- Role: carries 16 A to a moving contact and snaps it open and shut over a 0.35 mm gap.
- Datum: x along the part, centreline y = 0, underside z = 0.
- Root: clamped under a brass foot from x = -15.5 to -10.9. The foot has a 1.6 mm hole at x = -13.2 for a 1.5 mm rivet.
- Contact: 2.6 mm shank at x = 12.5.
- Strut: a steel tongue, riveted on with the contact, pushes it toward +x with 18 N against a fixed post. Its thrust depends on the root having no play.
- Post: x = 1.2 to 4.3, 0.8 mm thick, standing through this part.
- Pusher: a 1.8 mm round horn lifts at x = -0.5, with 3 N at the snap and up to 6.5 N past it.
- Side walls at x = ±16.
- At least 10,000 switchings; 300,000 pieces a year.

Current and flexing together point to phosphor bronze, spring temper, 0.2 mm thick and tinned. It is stamped flat, so no bend has to be held in tolerance.

A window 8.6 x 3.6 mm lets the post through, with 0.4 mm at its end and 1.4 mm on each side. It leaves two legs 2.2 mm wide. Together they have 0.88 mm²: the strut's 18 N pulls them with 20 MPa, and 16 A makes 18 A/mm², for which I estimate 28 K of warming. The blade is 8 mm wide here and 5 mm at both ends. Before the window a solid land takes the horn.

The root hole is 1.6 mm, at x = -13.1, which is 0.1 mm nearer the contact than the foot's. Under the strut's thrust, the two holes bear on opposite sides of the 1.5 mm rivet and the play is gone. Both rivet holes are pierced at one station to hold their pitch.

The model, in CadQuery:

```python
"""Snap spring of a thermostat, whose sensor drives the pusher as it warms. It carries the current, and the tongue keeps it taut. Cold, 0.8 N shut the contacts, and 0.6 to 1 N with the fixed contact 0.2 off, so nothing is bent to suit.
At 3 N on the horn they snap open, and 6 K lower they snap shut. It sees 500 MPa at most."""

import cadquery as cq

PLAY = 0.1
RIVET_X = 12.5
HORN_X = -0.5
BAR_LEFT = -15.5
FINGER_W = 4.6
BLADE_T = 0.2
BLADE_W = 8
ROOT_W = 5
BLADE_TIP = 15.3
ROOT_RIVET_D = 1.5
WINDOW_LEFT, WINDOW_RIGHT, WINDOW_W = 0.8, 9.4, 3.6
TONGUE_X = 10
CONTACT_HOLE = 2.6
ROOT_RIVET_X = BAR_LEFT + FINGER_W / 2
ROOT_HOLE_X = ROOT_RIVET_X + PLAY  # the tongue draws the spring's hole and the foot's against opposite sides of the rivet

BLADE_SIDE = [(BAR_LEFT, ROOT_W / 2), (HORN_X - 3.5, ROOT_W / 2), (HORN_X - 1, BLADE_W / 2), (TONGUE_X + 0.2, BLADE_W / 2), (TONGUE_X + 1.7, ROOT_W / 2), (BLADE_TIP, ROOT_W / 2)]

blade = (
    cq.Workplane("XY")
    .polyline([(x, -y) for x, y in BLADE_SIDE] + BLADE_SIDE[::-1])
    .close()
    .extrude(BLADE_T)
    .moveTo((WINDOW_LEFT + WINDOW_RIGHT) / 2, 0)
    .rect(WINDOW_RIGHT - WINDOW_LEFT, WINDOW_W)
    .cutThruAll()
    .edges("|Z")
    .fillet(0.5)
)
for x, diameter in ((ROOT_HOLE_X, ROOT_RIVET_D + PLAY), (RIVET_X, CONTACT_HOLE)):
    blade = blade.moveTo(x, 0).circle(diameter / 2).cutThruAll()

result = blade
```
